The side wall of a pallet truck, 10 mm thick, has an opening for changing the battery: 214 mm wide and 572 high, with corners of 12 mm radius. This piece closes it, flush with the outside. Measured from the opening's lower left corner, a flush latch with a body of 22 x 99.6 mm and a face of 32 x 114 mm sits at 107 across and 511 up. A hook, 70 mm wide, holds the foot of the piece behind the sill. Steel bars behind the opening hold the battery back, their faces 10 mm in from the outside. Rubber buffers 7 mm thick rest on them at 61 and 511 mm up. The bars are held at their feet and only lean on the buffers; a knee or a hand pushes with about 200 N. It is lifted off at every battery change; 120 a year.

Since the bars keep the battery in, the door only has to cover the opening, keep them upright and stay light enough to lift off by hand. A flat 3 mm sheet weighs 2.8 kg. It also leaves exactly the 7 mm that the buffers need in front of the bars.

With 200 N halfway between buffers 450 mm apart, the sheet sees 200 x 450 / 4 / (210 x 3² / 6) = 71 MPa, so S235 needs no folded edges.

The door measures 210 x 568 mm, which leaves 2 mm all round. Its corner radius is 10 mm, so the gap stays even round the bends. A slot of 24 x 100 mm takes the latch's body, and the latch's face covers its edges. The slot's corners have a radius of 1 mm, which clears the body's square corners by 0.2 mm and leaves room for the powder; a radius of 2 mm would catch them by 0.06 mm, and the powder would add to that. Everything is cut in one pass on the laser, and the door is powder coated once the hook is on.

CAD program (build123d, mm):

```python
"""Door, seen from outside, with y upward. The opening's lower left corner is at x = 340, y = 239; z = 0 is the door's inner face."""

import math
from build123d import *

SEAM = 2
DOOR = (340, 554, 239, 811)
DOOR_T, DOOR_R = 3, 12
DOOR_X = (DOOR[0] + DOOR[1]) / 2
LATCH_Z = 750
CUT = Mode.SUBTRACT


def outline(points, inset=0):
    """A polygon of (x, y) or (x, y, radius) corners, moved inward by inset."""
    turn = math.copysign(1, sum(a[0] * b[1] - b[0] * a[1] for a, b in zip(points, [*points[1:], points[0]])))
    corners = []
    for a, b, c in zip([points[-1], *points], points, [*points[1:], points[0]]):
        m, n = (Vector(q[1] - p[1], p[0] - q[0]).normalized() * turn for p, q in ((a, b), (b, c)))
        radius = b[2] - inset * math.copysign(1, m.cross(n).Z * turn) if len(b) > 2 else 0
        corners.append((Vector(b[0], b[1]) - (m + n) * (inset / (1 + m.dot(n))), radius))
    with BuildSketch() as sketch:
        Polygon(*[(p.X, p.Y) for p, _ in corners[::int(turn)]], align=None)
        for p, radius in corners:
            if radius > 0:
                fillet(sketch.vertices().sort_by_distance(p)[0], radius)
    return sketch.sketch


def frame_of(x0, x1, y0, y1, *radius):
    return [(x, y, *radius) for x, y in ((x0, y0), (x1, y0), (x1, y1), (x0, y1))]


def slab(points, z0, z1, on=Plane.XY, mode=Mode.ADD):
    extrude(on.offset(z0) * (outline(points) if isinstance(points, list) else points), z1 - z0, dir=on.z_dir, mode=mode)


def block(x0, x1, y0, y1, z0, z1, *radius, mode=Mode.ADD):
    slab(frame_of(x0, x1, y0, y1, *radius), z0, z1, mode=mode)


with BuildPart() as part:
    block(DOOR[0] + SEAM, DOOR[1] - SEAM, DOOR[2] + SEAM, DOOR[3] - SEAM, 0, DOOR_T, DOOR_R - SEAM)
    block(DOOR_X - 12, DOOR_X + 12, LATCH_Z - 50, LATCH_Z + 50, 0, DOOR_T, 1, mode=CUT)  # clears the square corners of the latch's body

result = part.part
```
